- Removable side of a robot's wrist fork. It supports the wrist opposite its reducer and lets the wrist be put in from the side.
- Datum: the bend axis and the fork's machined side face, with x toward the tool.
- The fork's face runs from x -255 to -86 mm, 96 mm high at the rear and 92 mm in front. Its opening, x -232 to -96 and 64 mm high, holds a motor whose plug and 6 mm lead come up to this side.
- A hollow pivot, 43 mm outside, with a 60 mm flange and four M3 screws on 52 mm, sits on the bend axis.
- A plastic cover lies outside, x -219 to +37 and 66 mm high, with M4 screws at x -65, ±19 mm.
- The motor in the wrist has a 6 mm lead too. It comes along inside the fork, passes out through this side and runs under the cover into the hollow pivot.
- The pivot brings up to about 500 N, across its axis.
- An earth lead ends here, and the axis needs a zero mark.
- 100 a year.

The cheek is a flat cantilever with accurate holes, so I mill it from 10 mm 6061-T6 plate, 299 mm long and rounded about the bend axis.

From the front screws to the pivot is 100 mm. There 500 N gives 50 N m, about 4 MPa in a 90 mm deep plate. The thickness is set by the pivot's seat and the threads for pivot, cover and earth.

Four M5 screws at x -228 and -100 clamp it. Two 5 mm dowels at x -164, 76 mm apart, place it. They are far from the pivot: 0.03 mm of play over 76 mm becomes about 0.07 mm at the bore, so the pivot's alignment should be checked before the screws are tightened.

A slot, 107 x 32 mm, lies over the motor's plug and lets the leads pass out under the cover. The zero mark is on the edge beside the bend axis.

The part in build123d (millimetres):

```python
"""Fork cheek. The bend axis is at x = 640, y = 0; the fork's face is z = 0, with z outward and y down."""

from collections import namedtuple
from build123d import *

CLEAR = {3: 3.4, 4: 4.5, 5: 5.5, 6: 6.6, 8: 9, 10: 11, 12: 13.5, 16: 17.5}  # ISO 273 medium
LEAD = 0.5  # lead-in chamfer of seats and spigots
SLIDING = {5: 5.03, 6: 6.03}  # reamed holes that slide over an m6 pin
MARK, MARK_DEPTH = 2, 1.6  # two spots across each joint line up at its zero, within half a turn of the motor, whose encoder gives the rest
UPPER_ARM = 560
ELBOW_OFFSET = 130
FOREARM = 640
Reducer = namedtuple("Reducer", "flange thick pcd count screw body depth out_z out_d out_pcd out_count out_screw pilot shaft ratio")
WAIST_GEAR = Reducer(222, 20, 204, 8, 8, 182, 28, 40, 160, 118, 6, 10, 5, 60, 32.5)
ROLL_GEAR = Reducer(115, 9, 102, 12, 4, 90, 27.5, 21, 76, 57, 12, 4, 2, 35, 50)
Stop = namedtuple("Stop", "span pin pin_l seat pin_r pin_at r width height screw grip screws_at")  # angles from upright
SHOULDER_STOP = Stop((-90, 155), 25, 80, 45, 112, -25, 112, 28, 39, 12, 22, (-21, 0, 21))
ELBOW_STOP = Stop((-180, 85), 16, 70, 36, 91, 127, 94, 24, 36, 8, 26, (-14, 0, 14))
FOOT_TOP = 180
FOOT_TOP_D = 300
TURRET_D = 340
TURRET_SEAT = FOOT_TOP - WAIST_GEAR.pilot + WAIST_GEAR.out_z
ARM_IN = -103
HUB_D = 212
ROLL_SEAT = 95
BARREL_R = 62
COLLAR_D = 124
FORK_REAR = 385
FORK_R = 46
CHEEK_T, CHEEK_SCREWS = 10, [(x, z) for x in (412, 540) for z in (-38, 38)]
CHEEK_DOWELS, CHEEK_SLOT = [(476, -38), (476, 38)], (428, 535, -16, 16)
CABLE_COVER_SCREWS = [(575, -19), (575, 19)]
WRIST_R = 46
WRIST_HALF = 40
NOSE_START = 110
NOSE_END = 170
NOSE_PCD = 84
PIVOT_D = 43
PIVOT_PCD = 52
FLANGE_D = 50
WAYS = {"+X": (1, 0, 0), "-X": (-1, 0, 0), "+Y": (0, 1, 0), "-Y": (0, -1, 0), "+Z": (0, 0, 1), "-Z": (0, 0, -1)}
UP = (Align.CENTER, Align.CENTER, Align.MIN)
HERE = Location()
CUT = Mode.SUBTRACT


def seat(x, y, z, way="+Z"):
    """A place on a face: its z looks out of the face, and on an upright face its y looks up."""
    across = {"+X": "+Y", "-X": "-Y", "+Y": "-X"}.get(way, "+X")
    return Plane((x, y, z), WAYS[across], WAYS[way]).location


def lift(z):
    return Pos(0, 0, z)


def turn(angle):
    return Rot(0, 0, angle)


def ring(place, pcd, count, start=None):
    """A bolt circle, which straddles the place's x axis."""
    start = 180 / max(count, 4) if start is None else start
    return [place * turn(start + 360 * k / count) * Pos(pcd / 2, 0) for k in range(count)]


def spots(place, points):
    return [place * Pos(*point) for point in points]


def many(places):
    return places if isinstance(places, list) else [places]


def outline(points, place=HERE):
    """A sketch through corners (u, v), or (u, v, radius) where they are rounded."""
    with BuildSketch(place) as sketch:
        area = sum(a[0] * b[1] - a[1] * b[0] for a, b in zip(points, points[1:] + points[:1]))
        Polygon(*[p[:2] for p in points[:: 1 if area > 0 else -1]], align=None)
        for u, v, radius in (p for p in points if len(p) > 2 and p[2]):
            fillet(sketch.vertices().sort_by_distance((u, v, 0))[0], radius)
    return sketch.sketch


def oblong(u0, u1, v0, v1, radius=0, place=HERE):
    return outline([(u0, v0, radius), (u1, v0, radius), (u1, v1, radius), (u0, v1, radius)], place)


def slab(u0, u1, v0, v1, z0, z1, radius=0, place=HERE, mode=Mode.ADD, taper=0):
    extrude(oblong(u0, u1, v0, v1, radius, place * lift(z0)), z1 - z0, taper=taper, mode=mode)


def rod(d, z0, z1, places=HERE, mode=Mode.ADD):
    with Locations(*[place * lift(z0) for place in many(places)]):
        Cylinder(d / 2, z1 - z0, align=UP, mode=mode)


def chamfered(profile):
    """(radius, z) corners of a turned section, which is given as (diameter, z) or (diameter, z, chamfer)."""
    corners, points = [Vector(p[0] / 2, p[1]) for p in profile], []
    for k, p in enumerate(profile):
        beside = (corners[k - 1], corners[(k + 1) % len(corners)]) if len(p) > 2 else ()
        points += [corners[k] + (other - corners[k]).normalized() * p[2] for other in beside] or [corners[k]]
    return [(p.X, p.Y) for p in points]


def spun(points, places=HERE, mode=Mode.ADD):
    """Revolves (radius, z) or (radius, z, fillet) corners about each place's z."""
    for place in many(places):
        revolve(outline(points, place * Plane.XZ.location), Axis.Z.located(place), mode=mode)


def turned(profile, places=HERE, mode=Mode.ADD):
    spun(chamfered(profile), places, mode)


def drill(places, d, depth):
    rod(d, -depth, 0, places, CUT)


def bore(places, d, depth):
    """An H7 seat with its lead-in."""
    turned([(0, 0), (d + 2 * LEAD, 0), (d, -LEAD), (d, -depth), (0, -depth)], places, CUT)


def zero_mark(places):
    turned([(0, 1), (MARK, 1), (MARK, 0.3 * MARK - MARK_DEPTH), (0, -MARK_DEPTH)], places, CUT)


STOP_MIDDLE = {stop: 180 + stop.pin_at + way * sum(stop.span) / 2 for stop, way in ((SHOULDER_STOP, 1), (ELBOW_STOP, -1))}
CHEEK_EARTH = Pos(550, 18) * turn(180)
MARKS = {"foot": seat(0, FOOT_TOP_D / 2 - 8, FOOT_TOP), "turret": seat(0, TURRET_D / 2, TURRET_SEAT + 6, "+Y"),
         "upper arm": [seat(0, ARM_IN - 8, 1 - HUB_D / 2, "-Z"), seat(0, ARM_IN - 8, UPPER_ARM + HUB_D / 2 - 1)],
         **{stop: turn(STOP_MIDDLE[stop] - at) * seat(0, stop.r + stop.width / 2, stop.height - 4, "+Y") for stop, at in ((SHOULDER_STOP, 180), (ELBOW_STOP, 0))},
         "elbow": seat(ROLL_SEAT - 5, BARREL_R, ELBOW_OFFSET, "+Y"), "collar": seat(COLLAR_D / 2, 0, 7 - ROLL_GEAR.out_z, "+X"),
         "cheek": seat(FOREARM, 0.7 - FORK_R, CHEEK_T / 2, "-Y"), "wrist": seat(0, WRIST_HALF - 8, WRIST_R - 1),
         "nose": seat(0, NOSE_PCD / 2, NOSE_END - NOSE_START), "flange": seat(0, FLANGE_D / 2, -6, "+Y")}

nose = FOREARM + FORK_R
with BuildPart() as cheek:
    extrude(outline([(FORK_REAR + 2, -FORK_R - 1, 8), (nose, -FORK_R + 1, FORK_R - 2), (nose, FORK_R - 1, FORK_R - 2), (FORK_REAR + 2, FORK_R + 1, 8)]), CHEEK_T)
    top = lift(CHEEK_T)
    bore(top * Pos(FOREARM, 0), PIVOT_D, CHEEK_T)
    slab(*CHEEK_SLOT, 0, CHEEK_T, 10, mode=CUT)  # cable way, over the bend motor's plug
    drill(spots(top, CHEEK_SCREWS), CLEAR[5], CHEEK_T)
    drill(spots(top, CHEEK_DOWELS), SLIDING[5], CHEEK_T)
    zero_mark(MARKS["cheek"])
    drill(spots(top, CABLE_COVER_SCREWS) + [top * CHEEK_EARTH], 4, CHEEK_T)
    drill(ring(top * Pos(FOREARM, 0), PIVOT_PCD, 4), 3, CHEEK_T)

result = cheek.part
```
